A wire stem on a garden birdhouse carries three identical leaves, 9,000 a year in all.

- The stem is mild steel, 1.8 mm thick, and runs straight behind the leaf near its root. It crosses the leaf's length at 60 to 72 degrees.
- Datum: the point on the back face where the stem crosses the leaf's middle line.
- The leaf needs at least 7 mm of width there to sit on the stem.
- Room: 39 mm from the datum to the tip (one of the three leaves points at a wall), 6 mm the other way, 30 mm wide, 3 mm to the front. Nothing may project behind, as wood lies close.
- It should show veins from a metre away after painting.
- No needle-sharp tip.
- It hangs in rain and frost all year and carries only the odd brush of a hand.

One press-made shape serves all three places, since 9,000 a year suits a single die. The leaf is DC01 steel sheet, 0.5 mm thick, soft enough to emboss and easy to spot-weld to the stem.

It measures about 41 x 20 mm. The root end is kept broad, so that the leaf is still about 9 mm wide where the stem crosses. The tip has a 1.2 mm radius and the root 3 mm.

A midrib 35 mm long and three pairs of side veins at 45 degrees are pressed 0.3 mm to the front, with sloped flanks so that the sheet does not tear. They stay visible under the paint, and the midrib stiffens the blade along its length. The back keeps only shallow hollows, so the stem bears on flat sheet either side of the midrib. Primer and paint follow after welding.

CAD program (FreeCAD, mm):

```python
"""Leaf."""

import FreeCAD as App
import Part
from FreeCAD import Vector
from math import radians, tan

SHEET = 0.5
LEAF = [(-5, 0, 3), (16, -18.5, 26), (38, 0, 1.2), (16, 18.5, 26)]  # the wire crosses at x = 0, where the leaf is 9 wide
VEIN_W, VEIN_H, VEIN_FLANK, VEIN_ANGLE = 1.2, 0.3, 38, 45
MIDRIB, VEINS = (-1.5, 35), [(6, 9), (15, 10), (24, 7)]  # root and length of the midrib, and of each pair of veins


def leaf_relief(skin):
    """The midrib and three pairs of veins."""
    grow = 2 * skin * tan(radians(VEIN_FLANK / 2))
    inset = VEIN_H / tan(radians(VEIN_FLANK))
    relief = []
    for root, length, angle in [(*MIDRIB, 0)] + [(*pair, side * VEIN_ANGLE) for pair in VEINS for side in (-1, 1)]:
        start, end = -grow / 2, length + grow / 2
        half = (VEIN_W + grow) / 2
        # a wedge narrows along y, so it is stood up onto z
        vein = Part.makeWedge(
            start, 0, -half, -half + inset, start + inset,
            end, VEIN_H, half, half - inset, end - inset,
        )
        vein.rotate(Vector(0, 0, 0), Vector(1, 0, 0), 90)
        vein.rotate(Vector(0, 0, 0), Vector(0, 0, 1), angle)
        vein.translate(Vector(root, 0, skin))
        relief.append(vein)
    return relief[0].multiFuse(relief[1:]).removeSplitter()


points = [Vector(x, y, 0) for x, y, _ in LEAF]
piece = Part.Face(Part.makePolygon(points + points[:1])).extrude(Vector(0, 0, SHEET))
for x, y, r in LEAF:
    corner = [e for e in piece.Edges if all(abs(v.X - x) < 1e-5 and abs(v.Y - y) < 1e-5 for v in e.Vertexes)]
    piece = piece.makeFillet(r, corner)

result = piece.fuse(leaf_relief(SHEET)).cut(leaf_relief(0)).removeSplitter()
Part.show(result)
```
